One piece at the tail of a long-range quadcopter must carry its satellite receiver, video antenna and locator buzzer, 1,500 a year. It joins two posts, 4 mm across and 26 mm tall, at x = ±10.7 from the datum midway between their feet; a 2 mm deck lies on the posts, held by M2 screws from above. The receiver is 18 mm square and 7.5 mm deep, the locator's board 16 × 11 mm. The antenna has a 3.8 mm stem, about 108 mm long with its head, and a 3.4 mm plug that must pass through first. The craft cruises nose down, and receiver and antenna should then point well upward. Two 2.8 mm battery leads rise at the deck's rear edge, and a 1.1 mm coax runs forward near the floor. Owners may add two antenna tubes of 3 mm.

Nose-down flight sets the angles. The receiver's pocket faces 45 degrees aft and the antenna stands 47.5 degrees above level, so both swing toward upright in cruise.

These directions, with a tunnel and two tube sockets, would need several slides in a mould. Powder-printed PA12 makes them in one piece and is tough enough for the lug.

The foot surrounds the posts with 4.3 mm bores, 7.5 mm tall. Two tabs of 2.3 mm lie on the deck under its screws, with a 14.6 mm gap between them for the battery leads. The coax runs through a 13 mm wide tunnel below, and the locator is taped to the shelf between foot and tabs.

The antenna's lug is 9 mm deep with a 3.6 mm bore, so it grips the stem by 0.2 mm. The bore is gauged to ±0.11 mm: the smallest still passes the 3.4 mm plug, and the largest still grips. The receiver's pocket is 18.3 mm square.

The part in OpenSCAD (millimetres):

```openscad
// Tail mount.

$fn = 96;
eps = 0.01;

M2_CLEAR = 2.2;
SQUEEZE = 0.2;
PLATE_T = 2;
EDGE = 0.4;
LONG_STANDOFF = 26;
STANDOFF_D = 4;
TAIL_POST = [10.7, 23];
PRINT_PLAY = 0.3;
TAB_T = 2.3;
RING_TALL = 7.5;
TAIL_APEX = [0, 29.3, 19.2];
GPS_SLOPE = 45;
GPS_FACE = 25;
TAIL_KEEL = [[-3.2, 0], [4.5, 0], [19.3, 6]];
TAIL_BROW = [[9, 36.5], [5.5, LONG_STANDOFF + PLATE_T + TAB_T]];
TAIL_WINDOW = [[5.5, LONG_STANDOFF + PLATE_T], [18.4, 15], [3, RING_TALL]];
TAIL_PLAN = [[13.9, -3.2, 2.8], [13.9, 4, 10], [11.4, 31, 0]];  // x, y, corner radius
LEAD_GAP = 14.6;
TUNNEL_W = 13;
TUNNEL = [[-4, -1], [26, -1], [26, 12], [22, 14], [3, 5], [-4, 5]];
GPS = 18;
GPS_R = 2;
GPS_DEEP = 7.5;
GPS_PORT = [5, 3.5];
LUG_W = 8.6;
LUG_AT = 5;
LUG_T = 9;
LUG_BLEND = 3;
LUG_SLOT = [2.8, 0.8];  // width, depth: the bore is closed below it, as a stiff print can't close on the antenna again
QUILL_FROM = [7.5, 5, 31];
QUILL_TO = [15.5, 10.2, 35];
QUILL_D = 5;
QUILL_BORE = 3;
MAST_ANGLE = 47.5;
MAST_D = 3.8;

front = TAIL_KEEL[0].x;
deck = LONG_STANDOFF + PLATE_T;
crown = [TAIL_APEX.y - GPS_FACE * cos(GPS_SLOPE), TAIL_APEX.z + GPS_FACE * sin(GPS_SLOPE)];
root = LUG_W / 2 + LUG_BLEND + EDGE;
quill = QUILL_TO - QUILL_FROM;

// The corners of a symmetric outline, from those of one half.
function both_sides(half) =
    concat(half, [for (i = [len(half) - 1 : -1 : 0]) [-half[i].x, half[i].y, half[i].z]]);

function unit(v) = v / norm(v);

// The points of one corner, rounded to radius r.
function bend(before, corner, after, r) =
    r == 0 ? [corner] :
    let (
        along = unit(corner - before),
        on = unit(after - corner),
        turn = atan2(cross(along, on), along * on),
        inward = sign(turn) * [-along.y, along.x],
        centre = corner - along * r * tan(abs(turn) / 2) + inward * r,
        start = atan2(-inward.y, -inward.x),
        steps = max(2, ceil($fn * abs(turn) / 360))
    )
    [for (i = [0 : steps]) let (a = start + turn * i / steps) centre + r * [cos(a), sin(a)]];

// A polygon with a radius of its own at each corner.
module rounded(corners) {
    n = len(corners);
    xy = [for (c = corners) [c.x, c.y]];
    polygon([for (k = [0 : n - 1])
        each bend(xy[(k + n - 1) % n], xy[k], xy[(k + 1) % n], corners[k].z)]);
}

module rounded_square(size, r) {
    offset(r = r) square(size - 2 * r, center = true);
}

// A side view, drawn in y and z, extruded across x.
module across(width) {
    rotate([90, 0, 90]) linear_extrude(width, center = true) children();
}

module on_gps_plane() {
    translate(TAIL_APEX) rotate([-GPS_SLOPE, 0, 0]) children();
}

module on_gps_seat() {
    on_gps_plane() translate([0, -GPS_FACE / 2, -GPS_DEEP]) children();
}

module on_mast_seat() {
    on_gps_plane() translate([0, LUG_AT, 0])
        rotate([MAST_ANGLE + GPS_SLOPE - 90, 0, 0]) children();
}

// At the open end of each antenna tube's socket, with z pointing out of it.
module on_quills() {
    for (side = [1, -1])
        translate([side * QUILL_TO.x, QUILL_TO.y, QUILL_TO.z])
            rotate([0, acos(quill.z / norm(quill)), atan2(quill.y, side * quill.x)])
                children();
}

module body() {
    intersection() {
        across(4 * TAIL_POST.x)
            polygon(concat(
                TAIL_KEEL,
                [[TAIL_APEX.y, TAIL_APEX.z], crown],
                TAIL_BROW,
                [[front, deck + TAB_T], [front, deck]],
                TAIL_WINDOW,
                [[front, RING_TALL]]
            ));
        linear_extrude(2 * deck) rounded(both_sides(TAIL_PLAN));
    }
}

module lug() {
    on_gps_plane() translate([0, 0, -LUG_T]) linear_extrude(LUG_T)
        rounded(both_sides([
            [root, -LUG_AT / 2, 0],
            [root, -EDGE, 0],
            [LUG_W / 2, -EDGE, LUG_BLEND],
            [LUG_W / 2, LUG_AT + LUG_W / 2, LUG_W / 2 - EDGE / 2]
        ]));
}

module lug_slot() {
    on_gps_plane() translate([0, LUG_AT / 2 - EDGE, -LUG_SLOT[1]])
        linear_extrude(LUG_SLOT[1] + eps)
            hull()
                for (side = [1, -1])
                    translate([0, side * (LUG_AT - EDGE) / 2]) circle(d = LUG_SLOT[0]);
}

difference() {
    union() {
        difference() {
            body();
            // A tunnel for the coax, and a gap between the tabs for the battery leads
            across(TUNNEL_W) polygon(TUNNEL);
            translate([0, front, deck - eps]) linear_extrude(TAB_T + 2 * eps)
                rounded_square(LEAD_GAP, 2);
        }
        // The lug that grips the video antenna
        lug();
        // Sockets for two antenna tubes
        on_quills() translate([0, 0, -norm(quill)]) cylinder(h = norm(quill), d = QUILL_D);
    }

    lug_slot();
    on_quills() translate([0, 0, -QUILL_D]) cylinder(h = QUILL_D + eps, d = QUILL_BORE);

    on_mast_seat() {
        cylinder(h = 3 * LUG_T, d = MAST_D - SQUEEZE, center = true);
        cylinder(h = 3 * EDGE, r1 = MAST_D / 2 - EDGE, r2 = MAST_D / 2 + 2 * EDGE, center = true);
    }

    // The GPS pocket, with a port through its floor and one through its top wall
    on_gps_seat() {
        linear_extrude(2 * GPS_DEEP) rounded_square(GPS + PRINT_PLAY, GPS_R);
        translate([-GPS_PORT[0] / 2, -GPS, 0]) cube([GPS_PORT[0], GPS, GPS_PORT[1]]);
        translate([-GPS_PORT[0], -GPS_PORT[0] - GPS_PORT[1] / 2, -GPS_PORT[0]])
            cube([2 * GPS_PORT[0], GPS_PORT[1], GPS_PORT[0] + eps]);
    }

    for (side = [1, -1]) translate([side * TAIL_POST.x, 0, -eps]) {
        cylinder(h = 2 * deck, d = M2_CLEAR + 0.2);
        cylinder(h = RING_TALL + 2 * eps, d = STANDOFF_D + PRINT_PLAY);
    }
}
```
